This is the middle plate of a folding quadcopter. Four arms are clamped under it and the electronics stand on it. Datum: the stack's centre, x right, y forward, in mm.

- Arms pivot on M3 screws from below at (±32.5, 40) and (±32.5, -55.3). M3 lock screws come up at (0, 34) and (0, -29.5). All six need a captive thread here.
- Arm roots stop against 3 mm pins at (0, 40) and (0, -35.5), which this plate holds.
- M3 standoffs on top at (±15.4, ±36.2) and (±10.1, -121).
- Electronics: M3 on 30.5 squares centred at y = 0 and y = -77.2. A spare 20 square for M2 screws shares the rear centre.
- The roots swing along the underside, so screws for the stack and the four middle standoffs may not project there.
- Each lock screw pulls with up to 185 N; a rear arm presses up on the plate's edge with about 87 N.
- Outdoor use; 20,000 a year.

The plate takes the arms' levering, so it is 6061-T6 sheet, 2.5 thick. At 20,000 a year, with this many holes and windows, a progressive die pierces and blanks it.

The six captive threads are knurled nuts pressed into 4.2 mm holes from the top. The screws' pull then draws each nut's flange onto the plate. The stop pins sit in 2.98 mm holes, reamed after blanking for a press fit.

Eight holes, for the stack and the middle standoffs, are countersunk to 6.8 mm from below. The sinks are 1.8 deep, which leaves 0.7 of straight hole, and flush heads let the roots pass.

The outline follows the loads: a lobe round each pivot, a narrow waist beside the stack, and a tail that narrows behind the rear square to the last standoffs. The front edge runs straight across, 4.5 ahead of the front pin's centre. Windows between the hole patterns leave diagonal webs and save weight.

The spare 20 mm square has 2.2 mm holes, which leave an M2 screw about 0.2 of play. Holes of 2.0 would leave it only about 0.02, too little for four screws to line up with a board.

CAD program (build123d, mm):

```python
"""Deck plate. Carries the press nuts, the stack and the rear bay; its face z = 0 lies on the arms."""

import math
from build123d import *

PLATE = 2.5
M3_CLEAR = 3.2
M2_CLEAR = 2.2
WINDOW_R = 0.8
WINDOW_X = 9
STACK = 30.5  # standard flight stack and transmitter pattern, M3
SPARE = 20  # standard 20 mm pattern, M2
VTX_Y = -77.2
POST = (15.4, 36.2)
TAIL_POST = (10.1, -121)
FRONT_LOCK_Y, REAR_LOCK_Y = 34, -29.5
PRESS_NUT_HOLE = 4.2
SINK_D = 6.8  # for ISO 10642 M3 under the standoffs and the stack, flush so that the roots swing past
STOP_PIN_D = 3
STOP_PIN_SEAT = 2.98
WAIST, WAIST_NOTCH = 20.5, 18.8
LOBE_HALF, LOBE_END = 7.1, 9.2
FRONT_PIVOT = (32.5, 40)
FRONT_HEADING = 10
REAR_PIVOT = (32.5, -55.3)
REAR_HEADING = -48
TIP_HALF = 4.5
SIDES = (1, -1)
LOW = (Align.CENTER, Align.CENTER, Align.MIN)


def outline(corners):
    """A face from its corners, each (x, y) or (x, y, radius)."""
    spots, bends = [Vector(c[0], c[1]) for c in corners], []
    for k, corner in enumerate(corners):
        here, radius = spots[k], corner[2] if len(corner) > 2 else 0
        back, on = (spots[k - 1] - here).normalized(), (spots[(k + 1) % len(spots)] - here).normalized()
        half = math.radians(back.get_angle(on)) / 2
        if radius:
            run = radius / math.tan(half)
            bends.append((here + back * run, here + (back + on).normalized() * (radius / math.sin(half) - radius), here + on * run))
        else:
            bends.append((here,))
    edges = []
    for bend, following in zip(bends, bends[1:] + bends[:1]):
        if len(bend) == 3:
            edges.append(Edge.make_three_point_arc(*bend))
        edges.append(Edge.make_line(bend[-1], following[0]))
    face = Face(Wire(edges))
    return face if face.normal_at().Z > 0 else -face


def left(corners):
    return [(-c[0], *c[1:]) for c in corners]


def whole(half):
    """A symmetric outline from its right half; a plain point on the centre line drops out."""
    half = [c for c in half if c[0] or len(c) > 2]
    return half + [c for c in left(half)[::-1] if c[0]]


def pair(x, y):
    return [(x, y), (-x, y)]


def square(side, y=0):
    return pair(side / 2, y + side / 2) + pair(side / 2, y - side / 2)


def along(pivot, heading, u, v=0):
    """The point u along an arm and v to its left."""
    c, s = math.cos(math.radians(heading)), math.sin(math.radians(heading))
    return pivot[0] + u * c - v * s, pivot[1] + u * s + v * c


def at_x(a, b, x):
    return x, a[1] + (b[1] - a[1]) * (x - a[0]) / (b[0] - a[0])


def at_y(a, b, y):
    return a[0] + (b[0] - a[0]) * (y - a[1]) / (b[1] - a[1]), y


def lobe_edge(pivot, heading, side):
    return [along(pivot, heading, u, side * LOBE_HALF) for u in (0, LOBE_END)]


def kite(tip, way):
    """A window on the centre line that widens from its tip."""
    return [[(0, tip, WINDOW_R), (4.9, tip + 7.6 * way, WINDOW_R), (0, tip + 8.7 * way, 3), (-4.9, tip + 7.6 * way, WINDOW_R)]]


def wedges(tip, way):
    """Two windows beside the centre line, from a point at tip to their wide end."""
    one = [(WINDOW_X, tip, WINDOW_R), (WINDOW_X, tip + 11.5 * way, WINDOW_R), (2.9, tip + 9.7 * way, WINDOW_R)]
    return [one, left(one)]


def cross(y):
    """Four windows that leave a diagonal cross."""
    side = [(WINDOW_X, y - 7.5, WINDOW_R), (WINDOW_X, y + 7.5, WINDOW_R), (4.2, y, WINDOW_R)]
    return [side, left(side), *kite(y + 2.2, 1), *kite(y - 2.2, -1)]


FRONT_EDGE, FRONT_BACK_EDGE = (lobe_edge(FRONT_PIVOT, FRONT_HEADING, side) for side in SIDES)
REAR_EDGE, REAR_BACK_EDGE = (lobe_edge(REAR_PIVOT, REAR_HEADING, side) for side in SIDES)
FLANK = [(*FRONT_EDGE[1], 4), (*FRONT_BACK_EDGE[1], 4), (*at_x(*FRONT_BACK_EDGE, WAIST), 15),
         (WAIST, 9, 1.5), (WAIST_NOTCH, 7.3, 1.6), (WAIST_NOTCH, -6.3, 1.6), (WAIST, -8, 1.5),
         (*at_x(*REAR_EDGE, WAIST), 10), (*REAR_EDGE[1], 5), (*REAR_BACK_EDGE[1], 5)]
PIVOTS = pair(*FRONT_PIVOT) + pair(*REAR_PIVOT)[::-1]
LOCKS = [(0, FRONT_LOCK_Y), (0, REAR_LOCK_Y)]
STOP_PINS = [(0, y + math.copysign(TIP_HALF + STOP_PIN_D / 2, y)) for _, y in LOCKS]
POSTS = pair(*POST) + pair(POST[0], -POST[1])
SUNK = POSTS + square(STACK)
DECK_HOLES = {M3_CLEAR: POSTS + pair(*TAIL_POST) + square(STACK) + square(STACK, VTX_Y), PRESS_NUT_HOLE: PIVOTS + LOCKS,
              M2_CLEAR: square(SPARE, VTX_Y), 2: pair(15, VTX_Y + 23.8) + pair(15, VTX_Y - 23.8)}


def drill(holes):
    for d, places in holes.items():
        with Locations(*places):
            Hole(d / 2)


DECK_FRONT = (*at_y(*FRONT_EDGE, STOP_PINS[0][1] + 4.5), 30)  # straight across, ahead of the stop pin
DECK_TAIL = [(29, -64.3, 6), (17.5, -72.5, 13), (17.5, -86.5, 5), (19.7, -90.5, 5), (19.7, -99, 12), (13, -124.6, 2.8), (7, -124.6, 2.4), (6.4, -120.5, 1.6), (0, -120.5)]
DECK_OUTLINE = whole([DECK_FRONT] + FLANK[:-1] + [(*along(REAR_PIVOT, REAR_HEADING, LOBE_END, -4.5), 3)] + DECK_TAIL)
GUSSET = [(19.5, -53, 1.5), (28.8, -62, 1.5), (19.5, -67.5, 1.5)]
DECK_WINDOWS = cross(0) + wedges(25.6, -1) + cross(VTX_Y) + wedges(VTX_Y + 25.2, -1) + wedges(VTX_Y - 25.2, 1) + kite(VTX_Y + 20.6, 1) + [GUSSET, left(GUSSET)]
DECK_SLOTS, DECK_SLOT = pair(6, -109.5), (11.5, 2)

with BuildPart() as plate:
    with BuildSketch():
        add(outline(DECK_OUTLINE))
        add([outline(w) for w in DECK_WINDOWS], mode=Mode.SUBTRACT)
        with Locations(*DECK_SLOTS):
            SlotOverall(*DECK_SLOT, rotation=90, mode=Mode.SUBTRACT)
    extrude(amount=PLATE)
    drill({**DECK_HOLES, STOP_PIN_SEAT: STOP_PINS})
    with Locations(*SUNK):
        Cone(SINK_D / 2, M3_CLEAR / 2, (SINK_D - M3_CLEAR) / 2, align=LOW, mode=Mode.SUBTRACT)

result = plate.part
```
